This is the middle ring of a tilting drone camera's case: a back shell closes it behind, a lens bezel in front. Distances in mm from the tilt axis and the camera's middle plane.

The back shell meets it on the axis, 24 wide and 21.4 high, with two locating tongues 8 wide that reach 1 forward, 8.5 to 9.5 above and below the axis. The bezel meets it 12 ahead, 23.4 x 18.6, with a spigot 19.6 x 16.4. Two screws run from back shell to bezel inside the case and draw the three together. A sensor board of 19.6 x 14.6 sits inside, 2.5 to 3.5 ahead of the axis.

On the left the tilt motor's 3 mm shaft enters to 9.6 from the middle; it has a flat, 1.1 ahead of the axis. On the right a bearing, bore 6, lies 12.5 to 15 out, and two leads of 1 and 1.2 leave through it. They are already soldered. Yoke arms stand at ±12.5, and the ground is 17.7 below the axis. 30,000 a year.

The leads can't be threaded, so the case splits on the tilt axis itself. This ring carries the front half of each pivot, and the leads are laid in before the back shell closes over them. On the axis, tilting only twists them.

The half trunnion on the right is 5.96 mm across for the bearing, bored 3.6 mm, with a shoulder that keeps the case off the bearing's outer ring. On the left, a half seat with a flat takes the motor's shaft.

Pivots need depth, so the side walls are 1.8 mm, while top and bottom are 1 mm. The ring has no screw bosses, because the long screws clamp it between its neighbours.

It narrows from 24 x 21.4 to 23.4 x 18.6 mm toward the lens. That gives draft and keeps its front corners within 15.2 mm of the axis, clear of the ground. ABS, injection moulded.

The part in CadQuery (millimetres):

```python
"""Camera front."""

import cadquery as cq

CAMERA_FRONT = [(0, 24, 21.4), (6, 23.8, 20.5), (12, 23.4, 18.6)]  # from the pitch axis, width, height
CAMERA_R = 3.4
DRUM_X = 12.5
IDLER_BEARING = (6, 10, 2.5)
IDLER_BORE = 3.6
PITCH_SHAFT = 3
PITCH_FLAT = 1.1


def camera_form(rows, depth=0.0):
    """The front half of the camera case about the pitch axis. The side walls are thicker, for the pivots."""
    sections = [
        cq.Sketch()
        .rect(w - 3.6 * depth, h - 2 * depth)
        .vertices()
        .fillet(CAMERA_R - depth)
        .moved(cq.Location((0, 0, y)))
        for y, w, h in rows
    ]
    return cq.Workplane("XZ").placeSketch(*sections).loft()


def pivot_seats(reach=16):
    """The seat in which the pitch motor's flatted shaft is bonded, and the trunnion's bore."""
    flat = cq.Workplane("XY").box(50, 5 + PITCH_FLAT + 0.05, 10, centered=False).translate((0, -PITCH_FLAT - 0.05, -5))
    shaft = cq.Workplane("YZ", origin=(9, 0, 0)).circle((PITCH_SHAFT + 0.1) / 2).extrude(reach - 9).intersect(flat)
    bore = cq.Workplane("YZ", origin=(-reach, 0, 0)).circle(IDLER_BORE / 2).extrude(reach - 9)
    return shaft, bore


def half_trunnion():
    """Each half of the case has half of the hollow pivot, so the cables are laid in on the axis and tilting only twists them."""
    r, end = IDLER_BEARING[0] / 2 - 0.02, DRUM_X + IDLER_BEARING[2] - 0.2
    section = [(-11, 0), (-11, r + 0.5), (-DRUM_X, r + 0.5), (-DRUM_X, r), (0.3 - end, r), (-end, r - 0.3), (-end, 0)]
    return cq.Workplane("XZ").polyline(section).close().revolve(180, (0, 0, 0), (1, 0, 0))


def make_camera_front():
    shaft, bore = pivot_seats()
    return (
        camera_form(CAMERA_FRONT)
        .cut(camera_form(CAMERA_FRONT, 1))
        .union(half_trunnion())
        .cut(shaft)
        .cut(bore)
    )


result = make_camera_front()
```
